- Job: the top bar of a hoop in each tower of a delivery robot. It carries a sheet bracket with a catch, a camera and lamps.
- Datum: the bar's middle. It lies on two aluminium uprights, 20 mm square, centred 115 mm to either side, and is welded to them.
- The bracket sits flat on top and is held by M5 screws 35 mm to either side of the middle, driven from above.
- Load: 300 N upward through the bracket, when someone pulls at the locked module.
- A thin body shell covers it; expect damp.
- Two in each robot, 20 a year.

A bar between two welded uprights is best made from their own stock: 6061 tube of 20 x 20 x 2 mm, sawn to 250 mm so that its ends finish flush with the uprights' outer faces.

The pull enters at the bracket's screws, 80 mm from each upright's centre. Taken as simply supported, the bar sees 150 N x 80 mm = 12 N m between them. At a screw hole the section modulus is about 600 mm³, so the stress is 20 MPa; even beside a weld this alloy stands 110 MPa.

The top wall is too thin to tap and its inside is hard to reach, so two 7 mm holes with small countersinks take M5 rivet nuts. They sit flush, and the bracket lies flat. The other three faces stay plain.

CAD program (CadQuery, mm):

```python
"""Hoop bar."""

import cadquery as cq

TUBE = 20
TUBE_WALL = 2
HOOP_Y = 115
BRACKET_SCREW_Y = 35
BOTH = (-1, 1)
NUT_M5 = (7, 8)


def make_hoop_bar():
    length = 2 * HOOP_Y + TUBE
    d, sink = NUT_M5
    return (
        cq.Workplane("YZ")
        .rect(TUBE, TUBE)
        .rect(TUBE - 2 * TUBE_WALL, TUBE - 2 * TUBE_WALL)
        .extrude(length / 2, both=True)
        .faces(">Z")
        .workplane(origin=(0, 0, TUBE / 2))
        .pushPoints([(s * BRACKET_SCREW_Y, 0) for s in BOTH])
        .cskHole(d, sink, 90, depth=TUBE / 2)
    )


result = make_hoop_bar()
```
